- Carries a spray pump (0.39 kg) and a flow meter (35 g) under a drone's tank.
- Datum: the drone's centre, y along the pump; millimetres, seen from above.
- Tank: four M4 inserts at x ±34, y -143 and -56. Spacers, 8 across, keep the bracket 5 below the tank.
- Pump: hangs underneath by four M4 screws at x ±15, y -108 and -54. Their heads, 2.2 high, lie on top.
- Meter: 26 wide, hangs on two M4 screws at x -103 and -81, y -90. Spacers 15 long between it and the bracket bring it down in line with the pump's port.
- The outlet's cap and neck fill a 27 mm radius round (0, 20); stay clear of it.
- Jolts of 3 g, vibration, spray and mud.
- 200 a year.

All the faces to be joined are parallel, and spacers make up their different heights: 5 mm at the tank and 15 mm at the meter. So a flat plate will do, with no bends to set the meter out of line with the pump. It is laser-cut from 3 mm 6061-T6 and anodised against the spray.

The main field is 82 x 110 mm and runs 7 mm or more past the centres of the tank's screws. On one side a tongue, as wide as the meter's 26 mm, reaches out to x = -112 to carry it. A full rectangle out to there would only add weight. The near edge stops at y = -46, well short of the outlet.

All ten holes are 4.5 mm. That gives the M4 screws half a millimetre to line up with inserts in a moulded tank.

Strength doesn't set the thickness: the pump at 3 g is 11.5 N, which stresses the plate by only about 2 MPa. The corners are rounded to 6 mm.

CAD program (CadQuery, mm):

```python
"""Pump bracket."""

import cadquery as cq

PUMP_PORT_Y = -90
PUMP_SCREW_X, PUMP_SCREW_Y = 15, (-108, -54)
BRACKET_T = 3
BRACKET_HALF = 41
BRACKET_Y = (-156, -46)
BRACKET_SCREW_X = 34
BRACKET_SCREW_Y = (-143, -56)
METER_X = -92
METER_W = 26
METER_SCREW = 11
CLEAR = {3: 3.4, 4: 4.5}
SIDES = (1, -1)
BRACKET_SPOTS = [(x * BRACKET_SCREW_X, y) for x in SIDES for y in BRACKET_SCREW_Y]
PUMP_SPOTS = [(x * PUMP_SCREW_X, y) for x in SIDES for y in PUMP_SCREW_Y]
METER_SPOTS = [(METER_X + s * METER_SCREW, PUMP_PORT_Y) for s in SIDES]

wing, tip = METER_W / 2, METER_X - METER_SCREW - 9
outline = [
    (BRACKET_HALF, BRACKET_Y[0]),
    (BRACKET_HALF, BRACKET_Y[1]),
    (-BRACKET_HALF, BRACKET_Y[1]),
    (-BRACKET_HALF, PUMP_PORT_Y + wing),
    (tip, PUMP_PORT_Y + wing),
    (tip, PUMP_PORT_Y - wing),
    (-BRACKET_HALF, PUMP_PORT_Y - wing),
    (-BRACKET_HALF, BRACKET_Y[0]),
]
bracket = (
    cq.Workplane("XY")
    .polyline(outline)
    .close()
    .extrude(BRACKET_T)
    .edges("|Z")
    .fillet(6)
    .faces(">Z")
    .workplane(origin=(0, 0, 0))
    .pushPoints(BRACKET_SPOTS + PUMP_SPOTS + METER_SPOTS)
    .hole(CLEAR[4])
)

result = bracket
```
